The pivot screw of a treadmill's brake lever lies in a well 22 mm across, and this small part closes that well and marks the lever's four positions, which are 20 degrees apart. It drops into a round recess in the lever's top, 52.4 mm across at its floor and 1.5 mm deep; hands brush over it indoors, it carries no load, and the makers need 2,000 a year.

With no load to carry, a plain ABS moulding is enough. It is a disc of 52 mm, which leaves 0.2 mm all round in the recess. Its flat underside rests on the recess's floor outside the 22 mm well, a ring 15 mm wide that is ample for glue, so no screw shows.

The disc is 2 mm thick and so stands 0.5 mm above the lever. A low rim near its edge rises another 0.6 mm, with sloping sides that hands slide over.

Four ticks, 8 x 2 mm and 0.5 mm deep, are sunk into the face at 20 degree steps, one for each position. But the disc turns with the lever, so the ticks alone can't show which position is set; they need a fixed line to be read against. The designer of the rail cover, which wraps the top of the post beside the lever, is asked to sink one into its face, 2 mm wide, 12 mm long and 0.5 mm deep. It points at the lever's pivot and starts 46 mm from it, 3 mm outside the lever's rim. With the lever at the end from which it turns clockwise, the line lies 90 degrees clockwise from the arm; the arm turns 60 degrees and so stops 30 degrees short of it. There the line is above the lever, where a runner looking down sees it; below, the lever, which stands 44 mm off the post, would hide it. The disc is glued with its clockwise end tick toward that line, while the lever stands at the end from which it turns clockwise. As the ticks are moulded in, they can't rub off as print would. All details face one way, so the mould is a simple two-part one.

CAD program (FreeCAD, mm):

```python
"""Dial cover."""

import FreeCAD as App
import Part
from FreeCAD import Vector

LEVELS = 4
LEVER_SWING = 60
DIAL_D = 52

profile = Part.makePolygon([
    Vector(0, 0, 0),
    Vector(DIAL_D / 2, 0, 0),
    Vector(DIAL_D / 2, 0, 2),
    Vector(DIAL_D / 2 - 1, 0, 2.6),
    Vector(DIAL_D / 2 - 4, 0, 2.6),
    Vector(DIAL_D / 2 - 5, 0, 2),
    Vector(0, 0, 2),
    Vector(0, 0, 0),
])
dial = Part.Face(profile).revolve(Vector(0, 0, 0), Vector(0, 0, 1), 360)

# a tick for each level; with the lever's arm along X, the first faces the rail cover's line before the lever turns clockwise
tick = Part.makeBox(8, 2, 1, Vector(15 - 8 / 2, -2 / 2, 1.5))
ticks = [
    tick.rotated(Vector(0, 0, 0), Vector(0, 0, 1), 270 + i * LEVER_SWING / (LEVELS - 1))
    for i in range(LEVELS)
]

result = dial.cut(ticks)
Part.show(result)
```
